- Holds a servo on its side in a robot arm's joint, and carries the bearing opposite its output.
- Datum: the servo's ear face, and the middle of its case.
- Servo: case 40.4 x 20, 26.7 deep behind the ear face; four M3 ear screws on 49.5 x 10; output axis 10.1 from the middle, to either side depending on the joint.
- Support bearing: M3 through its inner ring, in line with the output; its near face is 33 behind the ear face.
- A fork swings round the joint. Stay within 46 of the output axis.
- Mounting face parallel to the output axis: M3 on 10 x 10 squares, 15 apart along the case; the middle square is centred on the case, 17 behind the ear face. Two cradles are also joined face to face, crosswise, where no nut fits under the servo.
- Loads: 2.5 N m about the output; 38 N across the support bearing.
- Indoors; 4,000 a year.

One bent sheet gives all three faces: a floor to mount on, two tabs for the ears and a wall for the bearing. It is 2 mm 5052-H32 aluminium, laser-cut, bent and anodised. The holes that set the two axes are drilled after bending in one jig, since bends alone would not line them up.

The tabs are 8.4 mm wide and leave 41.2 mm for the 40.4 mm case. Stall torque loads each with 2.5 / 0.0495 = 51 N, along its length.

The servo's axis lies 14.2 mm above the mounting face. That leaves about 2 mm between floor and case, enough for low screw heads but not for nuts, so the middle square of floor holes is tapped M3. The squares on either side are plain.

The wall has a 4.2 mm hole at 10.1 mm to each side for a clinched standoff, so one part suits either direction. The farthest corner is 41.6 mm from the output axis.

CAD program (OpenSCAD, mm):

```openscad
// Cradle. Origin on the mounting face, in the middle of its holes; the servo's ear face lies at y = -17, the middle of its case at x = 0.

$fn = 96;
eps = 0.01;

SHEET = 2;
BEND_R = 2;
ZONE = BEND_R + SHEET; // from a face to the start of its bend
M3 = 3;
M3_HOLE = 3.4;
CLOSE_HOLE = 3.2;
SERVO_OFF = 10.1; // output from the middle of the case
EAR_PITCH = 49.5;
EAR_ROW = 10;
HORN_PCD = 14;
CRADLE_L = 58;
CRADLE_AXIS = 14.2; // a servo 20.5 wide passes over the screw heads in the floor
WALL_Y = 15;
WALL_L = 44;
WALL_H = 25.8;
WALL_R = 3;
TAB_Y = -17;
TAB_W = 8.4;
TAB_H = 24.5;
TAB_R = 3;
LIP = 5;
RELIEF = 2;
FLOOR_CORNER_Y = 8;
FLOOR_CORNER_R = 5;
FLOOR_GRID = 10;
FLOOR_STEP = 15; // three squares of holes, the middle one tapped
CLINCH_D = 4.2;

function polar(r, angle) = [r * cos(angle), r * sin(angle)];

// Four places on a circle.
function four(pcd) = [for (k = [0:3]) polar(pcd / 2, 90 * k)];

// The corners of a rectangle about (x, y).
function corners(dx, dy, x = 0, y = 0) =
    [for (i = [-1, 1], j = [-1, 1]) [x + i * dx / 2, y + j * dy / 2]];

function row(count, pitch) = [for (k = [0:count - 1]) (k - (count - 1) / 2) * pitch];

FLOOR_TAPPED = corners(FLOOR_GRID, FLOOR_GRID);
FLOOR_HOLES = [for (s = [-1, 1]) each corners(FLOOR_GRID, FLOOR_GRID, s * FLOOR_STEP)];
IDLER_HOLES = [for (s = [-1, 1]) [s * SERVO_OFF, CRADLE_AXIS]];
WALL_HOLES = [for (p = IDLER_HOLES, d = four(HORN_PCD)) p + d];
TABS = row(2, CRADLE_L - TAB_W);
TAB_HOLES = corners(EAR_PITCH, EAR_ROW, 0, CRADLE_AXIS);

function xy(p) = [p.x, p.y];
function unit(v) = v / norm(v);

// The arc that rounds the right angle at p, between its neighbours a and b.
function arc(a, p, b, r) =
    let (u = unit(a - p), v = unit(b - p))
    r == 0 ? [p] : [for (t = [0:360 / $fn:90]) p + r * (u * (1 - sin(t)) + v * (1 - cos(t)))];

// A right-angled outline from points [x, y, corner radius].
module rounded(points) {
    n = len(points);
    polygon([for (i = [0:n - 1])
        each arc(xy(points[(i + n - 1) % n]), xy(points[i]), xy(points[(i + 1) % n]), points[i][2])]);
}

// Round holes.
module holes(places, d) {
    for (p = places) translate(p) circle(d = d);
}

// A right-angle bend, from the floor at y = 0 out along y and up.
module quarter_bend(width) {
    rotate([90, 0, 90])
        linear_extrude(width, center = true)
            rounded([
                [-eps, 0, 0],
                [ZONE, 0, ZONE],
                [ZONE, ZONE + eps, 0],
                [BEND_R, ZONE + eps, 0],
                [BEND_R, SHEET, BEND_R],
                [-eps, SHEET, 0]
            ]);
}

// The flat part of the cradle, between its bends.
module cradle_floor() {
    back = WALL_Y - ZONE;
    front = TAB_Y + ZONE;
    lip = CRADLE_L / 2 - TAB_W - RELIEF;
    half = [
        [lip, TAB_Y - LIP, WALL_R],
        [lip, front + RELIEF / 2, 0.4 * RELIEF],
        [lip + RELIEF, front + RELIEF / 2, 0.4 * RELIEF],
        [lip + RELIEF, front, 0],
        [CRADLE_L / 2, front, 0],
        [CRADLE_L / 2, FLOOR_CORNER_Y, FLOOR_CORNER_R],
        [WALL_L / 2, FLOOR_CORNER_Y, RELIEF / 2],
        [WALL_L / 2, back, 0]
    ];
    difference() {
        rounded([each half, for (i = [len(half) - 1:-1:0]) [-half[i].x, half[i].y, half[i][2]]]);
        holes(FLOOR_HOLES, M3_HOLE);
        holes(FLOOR_TAPPED, M3);
    }
}

// A flange from start to end along y, with its far corners rounded.
module flange(width, start, end, r, x = 0) {
    rounded([
        [x - width / 2, start, 0],
        [x + width / 2, start, 0],
        [x + width / 2, end, r],
        [x - width / 2, end, r]
    ]);
}

module wall() {
    translate([0, WALL_Y - ZONE, 0]) quarter_bend(WALL_L);
    translate([0, WALL_Y, 0])
        rotate([90, 0, 0])
            linear_extrude(SHEET)
                difference() {
                    flange(WALL_L, ZONE, WALL_H, WALL_R);
                    holes(WALL_HOLES, CLOSE_HOLE);
                    holes(IDLER_HOLES, CLINCH_D);
                }
}

module tab(x) {
    translate([x, TAB_Y + ZONE, 0]) mirror([0, 1, 0]) quarter_bend(TAB_W);
    translate([0, TAB_Y + SHEET, 0])
        rotate([90, 0, 0])
            linear_extrude(SHEET)
                difference() {
                    flange(TAB_W, ZONE, TAB_H, TAB_R, x);
                    holes(TAB_HOLES, M3_HOLE);
                }
}

union() {
    linear_extrude(SHEET) cradle_floor();
    wall();
    for (x = TABS) tab(x);
}
```
